Closes a motor pod of a toy quadcopter from below. Datum: motor axis at the pod's rim, z up, +x away from the body, mm.

- Pod: 10.8 across at the rim.
- Motor: 7 across, rear face at z −4.5, mass 3.2 g. It must not drop out when the craft stops from 2 m/s within 1 mm (6.4 N).
- Two 0.6 leads leave the motor's rear and must reach a channel 3.8 wide under the arm, which runs toward −x. The arm is 5.4 wide, underside z +1.2.
- Places to hold on: a bar on the pod's outer side, inner face x 5.55, top z +2.8, in a gap 4.4 wide; and a window 2.1 wide in the channel's −y wall at x −6.45, sill z +3.8.
- The motor gives off about 3.4 W at full throttle and needs air.
- It comes off for repair.
- Needed: 400,000 a year.

With 400,000 a year and a repair desk to serve, a snap fit beats screws. PA6 lets the tabs spring, and the cap is injection moulded without side cores.

It is a cup 10.6 mm across and 7 mm deep with 0.7 mm walls. Four ribs inside centre the can, and their steps lie 0.2 mm below it, so they catch the motor without pressing on it. Three slots in the wall let in air.

A duct on the body side takes the leads across the floor and up into the arm.

One barb hooks 0.55 mm over the pod's bar, the other 0.45 mm into the arm's window. They face different ways, so a twist could free the second. A key on the duct's end wall stands in the channel and bears on the side opposite that window, which prevents the twist. Both barbs are ramped on top and square below.

CAD program (build123d, mm):

```python
"""Motor cap."""

import functools
import math
from build123d import *

DRAFT = 1.0
SHUT_OFF = 3  # the lean of edges along which the halves of a mould pass each other
PLAY = 0.1
LEAD_IN = 0.3
RING_H = 5.5
ARM_W = 5.4
ARM_DEPTH = 4.3
CHANNEL_W = 3.8
POD_D = 11
POD_TOP = 11
POD_ROOF = 1
POD_STRAP_IN = 5.55
POD_BAR_TOP = -2.7
CATCH_X = -6.45
CATCH_SILL = -1.7
CAP_D, CAP_H, CAP_WALL, CAP_EDGE_R = 10.6, 7, 0.7, 0.6
CAP_SLOT_W, CAP_SLOT_TOP, CAP_SLOT_IN = 3.6, -2, 4
DUCT_END, DUCT_R = -7.6, 1.5
CAP_SEAT_R, TAB_W, TAIL_W, BARB, BARB_H, BARB_LAND = 2.3, 3.8, 2.3, 0.65, 2, 0.4
CAP_KEY_W, CAP_KEY_H, CAP_KEY_LEAD = 1.4, 5, (0.5, 1)  # a key in the arm's channel keeps the cap from turning off its barbs
MOTOR_D = 7
MOTOR_L = 20
MOTOR_TOP = POD_TOP - POD_ROOF


def tan(degrees):
    return math.tan(math.radians(degrees))


def tapered(outline, start, end, angle=DRAFT):
    """The outline drawn from height start to height end, narrowing by the draft angle."""
    with BuildPart() as prism:
        extrude(outline, abs(end - start), dir=(0, 0, 1), taper=angle)
        if end < start:
            mirror(about=Plane.XY, mode=Mode.REPLACE)
    return prism.part.moved(Location((0, 0, start)))


def block(width, length, start, end, at=(0, 0), radius=0, angle=DRAFT, edge=0):
    """A drafted rectangular block, full size at height start. radius rounds its corners, and edge its far face."""
    with BuildSketch() as outline:
        with Locations(at):
            RectangleRounded(width, length, radius) if radius else Rectangle(width, length)
    with BuildPart() as solid:
        add(tapered(outline.sketch, start, end, angle))
        if edge:
            fillet(solid.faces().sort_by(Axis.Z)[-1 if end > start else 0].edges(), edge)
    return solid.part


def turned(*points):
    """A profile of (radius, height) points revolved about z."""
    with BuildPart() as solid:
        with BuildSketch(Plane.XZ):
            Polygon(*points, align=None)
        revolve(axis=Axis.Z)
    return solid.part


def profiled(plane, width, *points):
    """A profile extruded equally to both sides of its plane."""
    with BuildPart() as solid:
        with BuildSketch(plane):
            Polygon(*points, align=None)
        extrude(amount=width / 2, both=True)
    return solid.part


TAB_OUT = CAP_D / 2 - PLAY / 2
TAIL_OUT = CHANNEL_W / 2 - PLAY
TAB_CATCH = RING_H + POD_BAR_TOP + 2 * PLAY
TAIL_CATCH = RING_H + CATCH_SILL + 2 * PLAY
DUCT_TOP = RING_H - ARM_DEPTH - PLAY / 2


def cap_body(wall):
    """The cup with its wire duct; with a wall, the room inside them."""
    r, bottom = CAP_D / 2 - wall, wall - CAP_H
    with BuildPart() as duct:
        add(block(-DUCT_END - wall, ARM_W / 2 + TAIL_OUT - 2 * wall, 0, bottom, ((DUCT_END + wall) / 2, (ARM_W / 2 - TAIL_OUT) / 2)))
        fillet(duct.faces().sort_by(Axis.Z)[0].edges().sort_by(Axis.X)[0], DUCT_R - wall)
    with BuildPart() as cup:
        add(turned((0, bottom), (r + bottom * tan(DRAFT), bottom), (r, 0), (0, 0)))
        if not wall:
            fillet(cup.faces().sort_by(Axis.Z)[0].edges(), CAP_EDGE_R)
        add(duct.part)
    return cup.part


def snap_tab(width, inner, outer, catch, barb):
    """A tab that stands on the rim and faces +x, with a slightly narrower barb that is ramped on top and square below."""
    top, land = catch + BARB_H, catch + BARB_LAND
    with BuildPart() as tab:
        add(profiled(Plane.XZ, width, (inner, 0), (outer, 0), (outer, land), (outer - PLAY, top), (inner + PLAY / 2, top)))
        add(profiled(Plane.XZ, width - 2 * catch * tan(SHUT_OFF), (outer - PLAY, catch), (outer + barb, catch), (outer + barb, land), (outer - PLAY, top)))
    return tab.part


def cap_key():
    """A key on the duct's end wall. It bears on the side of the arm's channel that faces the second barb's back, and its foot joins the duct's far wall."""
    x, side = DUCT_END + CAP_WALL / 2, CHANNEL_W / 2 - PLAY / 2
    with BuildPart() as key:
        add(block(CAP_WALL, CAP_KEY_W, 0, CAP_KEY_H, (x, side - CAP_KEY_W / 2)))
        tip = key.faces().sort_by(Axis.Z)[-1]
        chamfer(tip.edges().sort_by(Axis.Y)[-1], *CAP_KEY_LEAD, reference=tip)
        add(block(CAP_WALL, CAP_KEY_W, 0, DUCT_TOP, (x, side)))
    return key.part


def cap_slots():
    """The three air slots in the cup's wall."""
    with BuildPart() as slots:
        with PolarLocations(CAP_SLOT_IN + 1, 3, -90, 270):
            add(block(2, CAP_SLOT_W, -CAP_H, CAP_SLOT_TOP, angle=SHUT_OFF))
    return slots.part


@functools.cache
def make_motor_cap():
    floor, seat = CAP_WALL - CAP_H, RING_H + MOTOR_TOP - MOTOR_L - 2 * PLAY
    with BuildPart() as cap:
        add(cap_body(0))
        add(block(CAP_WALL, TAB_W, 0, CAP_SLOT_TOP, (TAB_OUT - CAP_WALL / 2, 0)))
        add(cap_body(CAP_WALL), mode=Mode.SUBTRACT)
        # Four ribs centre the motor and stop it from dropping
        grip, wall = MOTOR_D / 2 + PLAY, CAP_D / 2 - CAP_WALL / 2
        with PolarLocations(0, 4, 45):
            add(profiled(Plane.XZ, CAP_WALL, (CAP_SEAT_R, floor), (wall, floor), (wall, 0), (grip + LEAD_IN, 0), (grip + PLAY / 2, -2 * LEAD_IN), (grip, seat), (CAP_SEAT_R, seat)))
        add(cap_slots(), mode=Mode.SUBTRACT)
        add(snap_tab(TAB_W, TAB_OUT - CAP_WALL + PLAY, TAB_OUT, TAB_CATCH, POD_STRAP_IN - TAB_OUT + BARB - PLAY))
        with Locations(Location((CATCH_X, 0, 0), (0, 0, -90))):
            add(snap_tab(TAIL_W, TAIL_OUT - CAP_WALL, TAIL_OUT, TAIL_CATCH, BARB - PLAY))
        # The duct's far wall goes on up to the arm
        add(block(-DUCT_END - POD_D / 2 + LEAD_IN, CAP_WALL, 0, DUCT_TOP, ((DUCT_END - POD_D / 2 + LEAD_IN) / 2, (ARM_W - CAP_WALL) / 2)))
        add(cap_key())
    return cap.part


result = make_motor_cap()
```
